- The low blade across the front of a toy racing car. It meets skirting boards first.
- Datum, mm: floor midway between axles; x forward, y left, z up.
- It hangs under a flat deck at z 30.5. Bosses for 2.6 mm screws are at (113, ±15). Pegs 4 across and 2.2 long are at (108, ±23).
- The belly's front wall stands at x 102.7 behind it and can take a frontal blow.
- Front wheels: 87 across, axle at x 83, inner faces at y ±75.
- It should reach at least 65 to each side, and stay behind x 155 and above z 21.5.
- Load: 25 N down at either outer end, without lasting bend.
- Room humidity varies; floors may be damp.
- 100,000 a year.

A thin blade with long free ends has to bend and recover, so I use nylon 6 rather than polypropylene, which would yield sooner.

- The blade is 2.2 mm thick, with a 0.6 mm raised border along the front. Its ends sweep upward and stop about 4.5 mm short of the wheels.
- The push acts 36 mm outside the point where the blade's spar reaches its full depth: 25 x 36 = 900 N mm. The bending grows further in, up to the nearer screw: 25 x 55 = 1,375 N mm. Between the two the spar is about 3 mm wide and reaches 5.3 mm below the blade. It tapers toward the tip as the bending falls.
- Moist nylon needs that depth. With a spar only 3.3 mm deep, blade and spar together would have a second moment of about 110 mm4 at the screw, and the spar's lower edge would lie 4.1 mm from the neutral axis: 1,375 x 4.1 / 110 = 51 MPa. Nylon 6 yields near 45 MPa at room humidity and sooner when damp, so that blade could keep a bend. The spar's lower edge therefore goes down to z 23, which is 1.5 mm above the limit. The same sum then gives 1,375 x 5.8 / 250 = 32 MPa, and leaves 13 MPa for damp.
- A tongue at the back ends less than 0.1 mm from the belly wall, so a frontal blow goes into the belly and not the screws.
- Nylon swells with moisture. The peg holes are therefore slots, 4.8 mm across the car and 4.1 mm along it.
- The sprue feeds the underside of the spar, clear of the tongue's bearing edge.

The part in FreeCAD (millimetres):

```python
"""Splitter."""

import math

import FreeCAD as App
import Part
from FreeCAD import Vector

DRAFT = 1
RIM_Z, DECK_T, FLOOR_Z = 32.5, 2, 21.5  # the shell stands on the chassis deck at RIM_Z
SIDES = (1, -1)
BIG_CLEAR = 2.9
POD_END = 72
SPLITTER_EDGE = [(147.5, 0), (145.5, 23), (141.5, 40), (136, 53), (128.5, 64), (121, 69.8), (114.5, 70.3), (112, 66)]
SPLITTER_BACK = [(116.5, 43), (119, 28), (102.8, 28)]  # its tongue bears on the front of the belly
SPLITTER_WINDOWS = [[(115.5, 65), (119.5, 65.5), (118, 50)], [(122.5, 62.5), (127.5, 58.5), (121.5, 43), (120.5, 50)],
                    [(130.5, 54.5), (135.5, 44), (124, 37.5)], [(137, 40), (140.5, 27.5), (133.5, 27.5), (126.5, 34.5)],
                    [(141.2, 23.5), (143.2, 9), (139, 9), (135.2, 23.5)]]
SPLITTER_T, SPLITTER_FLAT, SPLITTER_RISE = 2.2, 30, 4.2
SPLITTER_BORDER, BORDER_H = 2.6, 0.6  # raised along the front edge
SPLITTER_SCREW, SPLITTER_PEG, SPLITTER_PEG_D = (113, 15), (108, 23), 4  # the pegs take a knock on a tip
SPLITTER_SLOT = 4.8  # their holes are slots across the car, in which the nylon swells freely
SPLITTER_RIB = [(121.6, 0, 3), (120.6, 34, 3.4), (119.2, 44, 3.4), (119.3, 50, 2.1), (120.7, 64, 1.5)]  # a spar under it: x, y, width
SPLITTER_KEEL = [(34, 23), (50, 25.4), (64, 29)]  # the spar's lower edge, deep enough for moist nylon: y, z


def both(half):
    """An outline that is symmetric about y = 0, from its left half."""
    return [*half, *[(x, -y) for x, y in reversed(half) if y]]


def outline(points):
    """A polygon as a face."""
    return Part.Face(Part.makePolygon([*points, points[0]]))


def spline(points):
    curve = Part.BSplineCurve()
    curve.interpolate(points)
    return curve.toShape()


def prism(points, z0, low, high, draft=DRAFT):
    """A counterclockwise polygon at z0 that narrows on its way down, from low to high.

    Its hollow corners widen into cones.
    """
    points = [Vector(x, y, 0) for x, y in points]
    count = len(points)
    ways = [(points[(i + 1) % count] - points[i]).normalize() for i in range(count)]
    inward = [Vector(-way.y, way.x, 0) for way in ways]

    def corner(i, z):
        """Where the side before the corner ends and the side after it starts."""
        inset = (z0 - z) * math.tan(math.radians(draft))
        a, b, p = inward[i - 1], inward[i], points[i] + Vector(0, 0, z)
        if a.cross(b).z > 0:
            p = p + (a + b) * (inset / (1 + a.dot(b)))
            return p, p
        return p + a * inset, p + b * inset

    lower = [corner(i, low) for i in range(count)]
    upper = [corner(i, high) for i in range(count)]
    faces = []
    for i in range(count):
        j = (i + 1) % count
        turn = inward[i - 1].cross(inward[i]).z
        if turn < 0:
            slope = Part.makeLine(lower[i][0], upper[i][0])
            faces.append(slope.revolve(points[i], Vector(0, 0, -1), math.degrees(math.asin(-turn))))
        faces.append(outline([lower[i][1], lower[j][0], upper[j][0], upper[i][1]]))
    caps = []
    for z in (low, high):
        rim = [e for f in faces for e in f.Edges if all(abs(v.Z - z) < 1e-6 for v in e.Vertexes)]
        caps.append(Part.Face(Part.Wire(rim)))
    return Part.makeSolid(Part.Shell(faces + caps))


def splitter_front(depth):
    """The blade from ahead: flat in the middle, swept up at its tips."""
    top, tip = RIM_Z - DECK_T, POD_END + 1
    run = tip - SPLITTER_FLAT
    radius = (run**2 + SPLITTER_RISE**2) / (2 * SPLITTER_RISE)
    half = math.atan2(SPLITTER_RISE, run)  # half the angle of a sweep
    mid_y, mid_z = SPLITTER_FLAT + radius * math.sin(half), radius * (1 - math.cos(half))

    def sweep(s, z):
        return Part.Arc(Vector(100, s * SPLITTER_FLAT, z), Vector(100, s * mid_y, z + mid_z),
                        Vector(100, s * tip, z + SPLITTER_RISE)).toShape()

    def flat(z):
        return Part.makeLine(Vector(100, -SPLITTER_FLAT, z), Vector(100, SPLITTER_FLAT, z))

    def end(s):
        z = top + SPLITTER_RISE
        return Part.makeLine(Vector(100, s * tip, z), Vector(100, s * tip, z - depth))

    low = top - depth
    wire = Part.Wire([sweep(-1, top), flat(top), sweep(1, top), end(1), sweep(1, low), flat(low), sweep(-1, low), end(-1)])
    return Part.Face(wire).extrude(Vector(55, 0, 0))


def border(points, width, beyond):
    """A strip inside an edge that runs counterclockwise through the points."""
    edge = spline(points)
    places = [edge.getParameterByLength(edge.Length * k / (2 * len(points))) for k in range(2 * len(points) + 1)]

    def beside(way):
        tangents = [edge.tangentAt(u) for u in places]
        return [edge.valueAt(u) + Vector(-t.y, t.x, 0) * way for u, t in zip(places, tangents)]

    outer, inner = beside(-beyond), beside(width)
    return Part.Face(Part.Wire([spline(outer), Part.makeLine(outer[-1], inner[-1]),
                                spline(inner), Part.makeLine(inner[0], outer[0])]))


def slot(x, y, z, length, width):
    """A slot along y, as a face."""
    r, a = width / 2, (length - width) / 2
    p = [Vector(x + r, y - a, z), Vector(x + r, y + a, z), Vector(x - r, y + a, z), Vector(x - r, y - a, z)]
    return Part.Face(Part.Wire([
        Part.makeLine(p[0], p[1]),
        Part.Arc(p[1], Vector(x, y + a + r, z), p[2]).toShape(),
        Part.makeLine(p[2], p[3]),
        Part.Arc(p[3], Vector(x, y - a - r, z), p[0]).toShape(),
    ]))


top = RIM_Z - DECK_T
edge = [Vector(x, y, FLOOR_Z) for x, y in [*[(x, -y) for x, y in SPLITTER_EDGE[:0:-1]], *SPLITTER_EDGE]]
middle = [*[(x, -y, w) for x, y, w in SPLITTER_RIB[:0:-1]], *SPLITTER_RIB]
rib = [(x + s * w / 2, y) for s in SIDES for x, y, w in middle[::s]]
low, keel = SPLITTER_KEEL[0][1], [*SPLITTER_KEEL, (SPLITTER_KEEL[-1][0], top + SPLITTER_RISE)]
run_out = outline([Vector(100, s * y, z) for s in SIDES for y, z in keel[::s]]).extrude(Vector(55, 0, 0))

# the blade and its windows
back = Part.makePolygon([edge[-1], *[Vector(x, y, FLOOR_Z) for x, y in both(SPLITTER_BACK)], edge[0]])
splitter = Part.Face(Part.Wire([spline(edge), *back.Edges])).extrude(Vector(0, 0, 15))
for points in SPLITTER_WINDOWS:
    window = outline([Vector(x, y, FLOOR_Z - 1) for x, y in points]).extrude(Vector(0, 0, 17))
    window = window.makeFillet(0.55, [e for e in window.Edges if e.BoundBox.ZLength > 1])
    splitter = splitter.cut(window).cut(window.mirror(Vector(0, 0, 0), Vector(0, 1, 0)))
splitter = splitter.common(splitter_front(SPLITTER_T + BORDER_H).translated(Vector(0, 0, BORDER_H)))

# the field behind the raised border
strip = border(edge, SPLITTER_BORDER, 1).extrude(Vector(0, 0, 20))
splitter = splitter.cut(splitter_front(2).translated(Vector(0, 0, 2)).cut(strip))

# the spar, which ends inside the blade
spar = prism(rib, top + SPLITTER_RISE, low - 1, top + 3).common(run_out)
spar = spar.common(splitter_front(top - FLOOR_Z).translated(Vector(0, 0, -1)))
splitter = splitter.fuse(spar).removeSplitter()

# holes for the screws and slots for the pegs
for s in SIDES:
    hole = Part.makeCylinder(BIG_CLEAR / 2, 15, Vector(SPLITTER_SCREW[0], s * SPLITTER_SCREW[1], FLOOR_Z))
    peg = slot(SPLITTER_PEG[0], s * SPLITTER_PEG[1], FLOOR_Z, SPLITTER_SLOT, SPLITTER_PEG_D + 0.1)
    splitter = splitter.cut(hole).cut(peg.extrude(Vector(0, 0, 15)))

result = splitter
Part.show(result)
```
